Please design the fixed upper sheave of a rope descender. It doesn't turn; the rope slides round it and is also pinched against its underside.

Datum: sheave centre on the rear plate, y square to the underside, z forward. An M8 bolt passes at (-5.1, 8.3) and clamps it with 7.5 kN. A 6 mm dowel in the rear plate keys it at (7.4, -4.2). The front plate is at z = 19. Rope of 9 to 13 mm runs at z = 11, and must pass a 12 mm guide pin 43 mm from the centre.

A steel cam nose pinches the rope upward with up to 3.1 kN, near x = -5.5. The surface it works against must lie 15 mm below the centre and resist grit. The rope leaves the underside toward -x. 20,000 a year, used wet.

A sheave that never spins needs no bearing, so this is a plain 6061-T6 turning, 43.5 mm across and 19 mm thick. It fills the space between the plates.

The groove has a radius of 6.5 mm, to fit 13 mm rope, and is 4 mm deep with R 2 lips. The guide pin stays 15.3 mm from the rim.

Aluminium would wear quickly under the pinch. I mill the underside flat at 13.2 mm and ream a seat for a 10 mm steel dowel across it, at (-5.5, -10). The dowel stands 1.8 mm proud, at the 15 mm asked for. The seat's mouth is only 7.7 mm wide, so the dowel can't drop out, and at least 1.3 mm of metal remains to the groove's floor. Over 18 mm of dowel, 3.1 kN presses with 17 MPa.

The flat's edge toward -x is rounded to R 1.8 where the rope leaves. The key's seat is reamed 10 mm deep from the rear.

CAD program (FreeCAD, mm):

```python
"""Upper sheave."""

from math import atan2, cos, degrees, hypot, radians, sin

import FreeCAD as App
import Part
from FreeCAD import Vector

GAP = 19  # between the plates
UPPER_BOLT = (-8.5, 54.3)
BOLT_HOLE = 8.2
DOWEL_D, DOWEL_FIT = 6, 0.02  # m6 pins in seats reamed that much under size
EDGE = 0.4  # chamfer of turned edges
KEY = (5, 43)
SHEAVE, SHEAVE_D, SHEAVE_TILT = (-2.7, 46.5), 43.5, 5
FACE_BEVEL = (1.7, 0.5)  # round the front face: width, depth
ANVIL, ANVIL_R = 13.2, 1.8  # the flat, from the centre; radius of the edge that the rope leaves it by
ROPE_Z, U_R, U_DEPTH, LIP_R = 11, 6.5, 4, 2  # groove for rope to 13 mm
WEAR = (-5.5, -10)
WEAR_D = 10
KEY_SEAT = 10
KEY_DRILLED = 11


def polar(r, angle, about=(0, 0)):
    return about[0] + r * cos(radians(angle)), about[1] + r * sin(radians(angle))


def bearing(point, about=(0, 0)):
    return degrees(atan2(point[1] - about[1], point[0] - about[0]))


SHEAVE_BOLT, SHEAVE_KEY = (polar(hypot(p[0] - SHEAVE[0], p[1] - SHEAVE[1]), bearing(p, SHEAVE) - SHEAVE_TILT) for p in (UPPER_BOLT, KEY))
GROOVE_CENTRE = SHEAVE_D / 2 - U_DEPTH + U_R
DOWEL_SEAT = DOWEL_D - DOWEL_FIT
WEAR_SEAT = WEAR_D - 1.5 * DOWEL_FIT
Z = Vector(0, 0, 1)


def turned(corners):
    """A solid of revolution about z; corners: (r, z)."""
    points = [Vector(0, -radius, z) for radius, z in corners]
    return Part.Face(Part.makePolygon(points + points[:1])).revolve(Vector(0, 0, 0), Z, 360)


r = SHEAVE_D / 2
groove = Part.makeTorus(GROOVE_CENTRE, U_R, Vector(0, 0, ROPE_Z))
below_anvil = Part.makeBox(2 * SHEAVE_D, SHEAVE_D, 3 * GAP, Vector(-SHEAVE_D, -ANVIL - SHEAVE_D, -1.5 * GAP))
outline = turned([(0, 0), (r - EDGE, 0), (r + 1, EDGE + 1), (r + FACE_BEVEL[0], GAP - 2 * FACE_BEVEL[1]),
                  (r - FACE_BEVEL[0], GAP), (0, GAP)])

sheave = Part.makeCylinder(r, GAP).cut(groove)
# the two lips of the groove
lips = [e for e in sheave.Edges
        if abs(e.CenterOfMass.x) < 1 and abs(e.CenterOfMass.y) < 1 and 1 < e.CenterOfMass.z < GAP - 1]
sheave = sheave.makeFillet(LIP_R, lips)
# turn the seams to the side that the anvil cuts away
sheave.rotate(Vector(0, 0, 0), Z, -90)
sheave = sheave.cut(below_anvil)
anvil = min(sheave.Faces, key=lambda f: f.CenterOfMass.y)
sheave = sheave.makeFillet(ANVIL_R, [e for e in anvil.Edges if e.CenterOfMass.x < -1])
sheave = sheave.common(outline)

result = sheave
for (x, y), radius, depth in (
    (SHEAVE_BOLT, BOLT_HOLE / 2, GAP),
    (WEAR, WEAR_SEAT / 2, GAP),
    (SHEAVE_KEY, DOWEL_SEAT / 2, KEY_SEAT),
    (SHEAVE_KEY, DOWEL_D / 2 - 0.1, KEY_DRILLED),
):
    result = result.cut(Part.makeCylinder(radius, depth, Vector(x, y, 0)))

Part.show(result)
```
